- Job: drives the slewing of a 1:12 model excavator by walking round a fixed ring gear.
- Ring gear: 86 external teeth, module 1, 20 degrees. Its axis is 51.5 mm from the motor's.
- Distances below run along the shaft from the motor's mounting face.
- Ring teeth: from 9 to 18 mm. Beyond them the ring narrows to 41.5 mm radius.
- Motor shaft: 6 mm, ending at 24.5 mm, with a flat 2.5 mm from its axis from 8 mm to the end.
- Room: the deck's underside is at 6 mm, the frame at 30 mm, and a guard leaves 12 mm radius round the shaft.
- Torque 1 N m rated, 2 N m at stall; 42 rpm, both ways.
- Some fine sand gets in.
- 200 a year.

The centre distance settles the tooth count: 2 x 51.5 - 86 = 17, which a standard hob cuts with practically no undercut. The teeth are 9 mm wide, like the ring's. At stall they carry 2 N m / 8.5 mm = 235 N, about 87 N/mm² at the root with a form factor of 0.3.

I turn and hob it from C45, then harden it against sand and grind the 6 mm bore, so that it runs true on the shaft.

The shaft has a flat but no thread, so the pinion needs a grip of its own. A 14 mm hub, 7 mm long, carries an M4 set screw that bears on the flat. The hub points away from the motor. There the ring is narrower and leaves it 3 mm, while the frame stays 5 mm off its end. On the motor's side only 3 mm is free. The tips, at 9.5 mm radius, clear the guard by 2.5 mm.

The part in FreeCAD (millimetres):

```python
"""Slew pinion. Z points toward the motor, whose mounting face lies at z = 18."""

import math
import FreeCAD as App
import Part
from FreeCAD import Vector

SHAFT_D = 6
MODULE = 1
PINION_TEETH = 17
BACKLASH = 0.1
GEAR_W = 9


def polar(radius, degrees):
    return Vector(radius * math.cos(math.radians(degrees)), radius * math.sin(math.radians(degrees)), 0)


def gear_outline(teeth):
    """Involute teeth of 20 degrees, the first one on +X."""
    pitch = MODULE * teeth / 2
    base, root, tip = pitch * math.cos(math.radians(20)), pitch - 1.25 * MODULE, pitch + MODULE

    def involute(r):
        angle = math.acos(min(base / r, 1))
        return math.degrees(math.tan(angle) - angle)

    half = 90 / teeth - math.degrees(BACKLASH / 2 / pitch) + involute(pitch)
    flank = [(r, half - involute(r)) for r in (root, pitch, tip)]
    edges = []
    for k in range(teeth):
        at = 360 * k / teeth
        up, down = [polar(r, at - a) for r, a in flank], [polar(r, at + a) for r, a in flank[::-1]]
        edges += [
            Part.Arc(*up).toShape(),
            Part.LineSegment(up[-1], down[0]).toShape(),
            Part.Arc(*down).toShape(),
            Part.LineSegment(down[-1], polar(root, at + 360 / teeth - flank[0][1])).toShape(),
        ]
    return Part.Face(Part.Wire(edges))


pinion = gear_outline(PINION_TEETH).extrude(Vector(0, 0, GEAR_W))
pinion = pinion.fuse(Part.makeCylinder(7, 7, Vector(0, 0, -7))).removeSplitter()
pinion = pinion.cut(Part.makeCylinder(SHAFT_D / 2, GEAR_W + 9, Vector(0, 0, -8)))
pinion = pinion.cut(Part.makeCylinder(2, 6, Vector(7, 0, -3.5), Vector(-1, 0, 0)))  # M4

result = pinion.removeSplitter()
Part.show(result)
```
